Needed: the lid of a small gear case that swings with a robot's drive wheel. 300,000 a year, in household dust.

Points are (back, up) from the floor under the axle; w runs outward from the robot's middle, mm.

- Case rim at w 143.5. Its outline is a band round circles at (0, 35) r 22.6, (-54, 46) r 14.6, (-66, 29) r 4.5 and (-40.8, 31.2) r 19.1, plus a lug, r 3, at (25, 35).
- Pilots for 2.2 screws, heads 4.2 x 1.8: (-37, 56), (-19, 16.8), (25, 35).
- A fixed wall stands at w 147 at height 29, and leans in 0.5° above that. A rib on it, from 70.5 to 61.5 ahead of the axle, stands 1 nearer.
- Axle (0, 35), ending at w 142, in a 5 x 9 x 5 bush from w 136.6, loaded with up to 26 N. Its gear ends at w 136.4.
- Two 2 mm pins ending at w 144.7: (-40.8, 31.2), whose gear ends at w 142.5, and (-23.6, 39.2), 143.3.
- A 7.6 pivot sleeve passes through at (-66, 29), from a boss 8.1 wide at the rim. It ends at w 145.7, and stops the case on the rib when that slides outward.

The cover does more than keep dust out: it carries the axle's outer bush and steadies the free ends of both gear pins. I mould it in ABS as a 2 mm plate on the rim's outline, with every feature along one pull.

A boss of 13 reaches 6.9 inward and grips the bush over the last 2.8 of its seat. The plate closes the bore outside, so no dust comes in along the axle. The pin holes are 2.04 and blind, leaving a skin of 0.7. A low boss round the first pin ends 0.2 from that gear. The second gear and the axle's gear have the same 0.2 against the plate and the bush boss.

Screw heads sink 0.9 into the plate and end at w 146.4, clear of the leaning wall by 0.35 at the upper screw. The plate ends at w 145.5, and its upper front edge has only 0.24 to the rib. With a sleeve that ends at w 145.7, the case can slide 0.27 outward before it stops, and the plate rubs. I have asked the case's designer to end the sleeve at w 145.9, as it must before this is made: that cuts the slide to 0.07 and leaves the plate 0.17. At the pivot a full hole would leave a rim only 0.55 wide, so the plate is cut away there on the front and below. What remains of the hole is 7.9 wide, which laps the 8.1 boss under it by 0.1 and clears the sleeve by 0.15. A hole of 8.3 would leave a slit of 0.1 through which dust reaches the gears.

CAD program (build123d, mm):

```python
"""Right arm cover. x runs back and y up from the floor under the axle; the finished piece is mirrored, so that w is -z."""

import itertools
import math
from build123d import *

WALL = 2
DRAFT = 0.6
SMALL_CLEAR = 2.5
GRIP, LAND = 0.06, 2.8  # interference of a press fit in plastic, and the length of it that has no draft
COVE = 0.9
WHEEL_D = 70
AXLE, PIVOT, WHEEL_MOTOR = (0, WHEEL_D / 2), (-66, 29), (-54, 46)
WHEEL_STAGES = [(0.6, 12, 54), (0.7, 12, 42), (0.8, 12, 48)]  # module, pinion, wheel: 63 to 1
ARM_RIM = 143.5
GEAR_X = [139.5, 135.5, 129.7]  # inner face of each stage
FIRST_W = 3
ARM_SCREWS = [(-37, 56), (-19, 16.8), (25, 35)]
GEAR_PIN = 2


def one(faces):
    return Sketch() + list(faces)


def polar(r, angle, at=(0, 0)):
    return at[0] + r * math.cos(math.radians(angle)), at[1] + r * math.sin(math.radians(angle))


def facing_up(wire):
    face = Face(wire)
    return face if face.normal_at().Z > 0 else -face


def disc(d, *places):
    return one(Pos(x, y) * Face(Wire.make_circle(d / 2)) for x, y in places or [(0, 0)])


def outline(*corners):
    """A polygon; a third number rounds that corner."""
    face = facing_up(Wire.make_polygon([c[:2] for c in corners]))
    for x, y, *radius in corners:
        if radius and radius[0]:
            face = face.fillet_2d(radius[0], [face.vertices().sort_by_distance((x, y, 0))[0]])
    return one([face])


def rect(x0, x1, y0, y1, r=0):
    return outline((x0, y0, r), (x1, y0, r), (x1, y1, r), (x0, y1, r))


def hull(*circles):
    """The outline of a band round circles (x, y, r), given anticlockwise."""
    turns = []
    for a, b in zip(circles, circles[1:] + circles[:1]):
        turns.append(math.degrees(math.atan2(b[1] - a[1], b[0] - a[0]) - math.acos((a[2] - b[2]) / math.dist(a[:2], b[:2]))))
    edges = []
    for k, (a, b) in enumerate(zip(circles, circles[1:] + circles[:1])):
        span = (turns[k] - turns[k - 1]) % 360
        edges.append(Edge.make_three_point_arc(*(polar(a[2], turns[k] - span * f, a) for f in (1, 0.5, 0))))
        edges.append(Edge.make_line(polar(a[2], turns[k], a), polar(b[2], turns[k], b)))
    return one([facing_up(Wire(edges))])


def rounded(sketch, r):
    """The sketch with all its sharp corners rounded."""
    sharp = lambda face: [a.end_point() for a, b in itertools.permutations(face.edges(), 2) if (a @ 1 - b @ 0).length < 0.001 and (a % 1).get_angle(b % 0) > 20]
    return one(face.fillet_2d(r, [face.vertices().sort_by_distance(corner)[0] for corner in sharp(face)]) for face in sketch.faces())


def prism(sketch, z0, z1, draft=DRAFT):
    """The sketch lies at z0, and the solid narrows by the draft toward z1."""
    solids, way = [], math.copysign(1, z1 - z0)
    for face in sketch.faces():
        solid = Solid.extrude(Pos(0, 0, z0) * face, (0, 0, z1 - z0))
        flanks = [f for f in solid.faces() if abs(f.normal_at().Z) < 0.5]
        solids.append(solid.draft(flanks, Plane((0, 0, z0), z_dir=(0, 0, way)), draft) if draft else solid)
    return Part() + solids


def pad(sketch, z0, z1, draft=DRAFT):
    add(prism(sketch, z0, z1, draft))


def pocket(sketch, z0, z1, draft=DRAFT):
    add(prism(sketch, z0, z1, draft), mode=Mode.SUBTRACT)


def bore(d, places, z0, z1):
    pocket(disc(d, *places), z0, z1, 0)


def seat(sketch, mouth, bottom):
    """A pocket that grips on a straight land at its bottom; the draft above it is the lead-in."""
    land = bottom + math.copysign(LAND, mouth - bottom)
    pocket(sketch, land, bottom, 0)
    pocket(sketch, land, mouth, -DRAFT)


def meeting(a, ra, b, rb):
    """The point ra from a and rb from b, on the right of the way from a to b."""
    d = math.dist(a, b)
    return polar(ra, bearing(a, b) - math.degrees(math.acos((ra**2 + d**2 - rb**2) / (2 * ra * d))), a)


def bearing(a, b):
    return math.degrees(math.atan2(b[1] - a[1], b[0] - a[0]))


def spacing(stage):
    return stage[0] * (stage[1] + stage[2]) / 2


GEAR_B = polar(spacing(WHEEL_STAGES[2]), 170, AXLE)
GEAR_A = meeting(WHEEL_MOTOR, spacing(WHEEL_STAGES[0]), GEAR_B, spacing(WHEEL_STAGES[1]))


def arm_outline(grow=0):
    return hull((*AXLE, 20.8 + grow), (*WHEEL_MOTOR, 12.8 + grow), (*PIVOT, 2.7 + grow), (*GEAR_A, 17.3 + grow))


def arm_plan():
    return rounded(arm_outline(1.8) + hull((20, AXLE[1], 4), (*ARM_SCREWS[2], 3)), COVE)


def make_left_arm_cover():
    top = ARM_RIM + WALL
    with BuildPart() as cover:
        pad(arm_plan() - disc(7.9, PIVOT) - rect(-80, PIVOT[0] + 0.5, 0, PIVOT[1] + 2.5), ARM_RIM, top, 2)  # the hole laps the case's pivot boss, 8.1 wide at the rim
        pad(disc(13, AXLE), ARM_RIM, 136.6)
        seat(disc(9 - GRIP, AXLE), 136.6, 141.6)  # for a 5 x 9 x 5 bush
        bore(6, [AXLE], 136.6, ARM_RIM)
        pad(disc(4.4, GEAR_A), ARM_RIM, GEAR_X[0] + FIRST_W + 0.2)  # thrust boss of the first gear
        bore(GEAR_PIN + 0.04, [GEAR_A, GEAR_B], GEAR_X[0] + FIRST_W, top - 0.7)
        bore(SMALL_CLEAR, ARM_SCREWS, ARM_RIM, top)
        pocket(disc(4.6, *ARM_SCREWS), top, top - 0.9, 3)
    return cover.part


piece = make_left_arm_cover()
about = Plane.XY

with BuildPart() as twin:
    mirror(piece, about)

result = twin.part
```
